Behind the friction disc of a servo motor's spring-applied brake there must be a surface that doesn't move. Springs press the disc against it with 1,400 N, on a ring from 48.5 to 61.5 mm radius, and it takes up to 35 N m. It is carried on three spacers, 10 mm across, equally spaced at 67.5 mm radius, each with an M6 screw through it. The brake opens by only 0.2 mm, and the disc must then run free. A hub 71 mm across turns in the middle. Measured from the disc's face, a connector stands 7.5 mm away, and the housing leaves room out to 77 mm radius. Plan for 8,000 a year.

Stiffness matters most here. If the plate bows under the springs, it follows the disc back when the brake opens and eats up the 0.2 mm.

Taking the ring between two spacers as a straight beam, 117 mm long and 34.5 wide with a third of the load, a thickness of 5.8 mm sags about 0.08 mm at 35 MPa. A 4 mm plate would sag 0.25 mm and keep rubbing. This is a rough estimate, to be tested. At 5.8 mm the connector still has 1.7 mm of clearance.

Mild steel S235 is as stiff as any stronger steel, and it blanks well. The plate is 147 mm across, which covers the spacers' ends fully, and its 78 mm bore clears the hub by 3.5 mm. Three 6.6 mm holes take the screws. Both faces are ground flat for even contact, and nickel plated against rust.

The model, in CadQuery:

```python
"""Fixed plate."""

import math
import cadquery as cq

CLEAR = {3: 3.4, 4: 4.5, 6: 6.6, 8: 9.0}
BRAKE_D = 148
BRAKE_TURN = -7
BRAKE_PCD = 135
BRAKE_BOLT = 6
FIXED_PLATE_T = 5.8
PLATE_BORE = 78


def polar(radius, angle):
    return radius * math.cos(math.radians(angle)), radius * math.sin(math.radians(angle))


SPACERS = [polar(BRAKE_PCD / 2, BRAKE_TURN + 30 + 120 * k) for k in range(3)]

result = (
    cq.Workplane("XY")
    .circle(BRAKE_D / 2 - 0.5)
    .circle(PLATE_BORE / 2)
    .pushPoints(SPACERS)
    .circle(CLEAR[BRAKE_BOLT] / 2)
    .extrude(FIXED_PLATE_T)
)
```
